The arched lid of a tube furnace is one bent skin, open at both ends. This part closes the left end and keeps the cooling air inside.

- The skin is 1.5 mm painted steel. Its outside is 430 mm wide at the rim, 1.5 mm above the tube's axis.
- Its flanks lean inward by 12° and run into a crown of 213.4 mm radius, 200 mm above the axis. The rim is folded inward with a 3 mm outside radius.
- A fibre collar of 60 mm diameter, centred on the axis, passes out through this end. It must not be pinched.
- The part should hold the arch in shape while the lid is lifted; the heater hangs from the skin, not from here.
- Air inside reaches 90 °C.
- 60 a year.

This end carries no heater, only the arch's shape, and a flat sheet is very stiff in its own plane. So it is a single laser-cut blank of 1.5 mm DC01 without folds. Matching the skin's steel and thickness lets both edges melt evenly in the weld, and one powder coat covers them.

The outline follows the outside of the skin, not its inside. The blank then butts against the skin's end and covers its cut edge, and the seam is welded along an outer corner that is easy to reach. The two lower corners are rounded to 3 mm, as the folded rim is.

An arc of 30.5 mm radius opens the lower edge for the collar. That leaves 0.5 mm all round the fibre, enough to keep it from being pinched, while little air escapes.

CAD program (CadQuery, mm):

```python
"""Lid end."""

from math import cos, radians, sin
import cadquery as cq

SHEET = 1.5  # painted steel
BODY_W = 430
SEAM = 1.5  # each rim from the split plane
LID_H, LID_LEAN = 200, 12
LID_R = (BODY_W / 2 * cos(radians(LID_LEAN)) - (LID_H - SEAM) * sin(radians(LID_LEAN))) / (1 - sin(radians(LID_LEAN)))
LID_CENTRE = LID_H - LID_R
COLLAR_D = 60

# where the skirts run into the crown
crown_y = LID_R * cos(radians(LID_LEAN))
crown_z = LID_CENTRE + LID_R * sin(radians(LID_LEAN))

end = (
    cq.Workplane("YZ")
    .moveTo(-BODY_W / 2, SEAM)
    .lineTo(BODY_W / 2, SEAM)
    .lineTo(crown_y, crown_z)
    .threePointArc((0, LID_H), (-crown_y, crown_z))
    .close()
    .extrude(SHEET / 2, both=True)
    .edges("|X")
    .edges("<Z")
    .fillet(2 * SHEET)
)

collar = cq.Workplane("YZ").circle(COLLAR_D / 2 + 0.5).extrude(SHEET, both=True)

result = end.cut(collar)
```
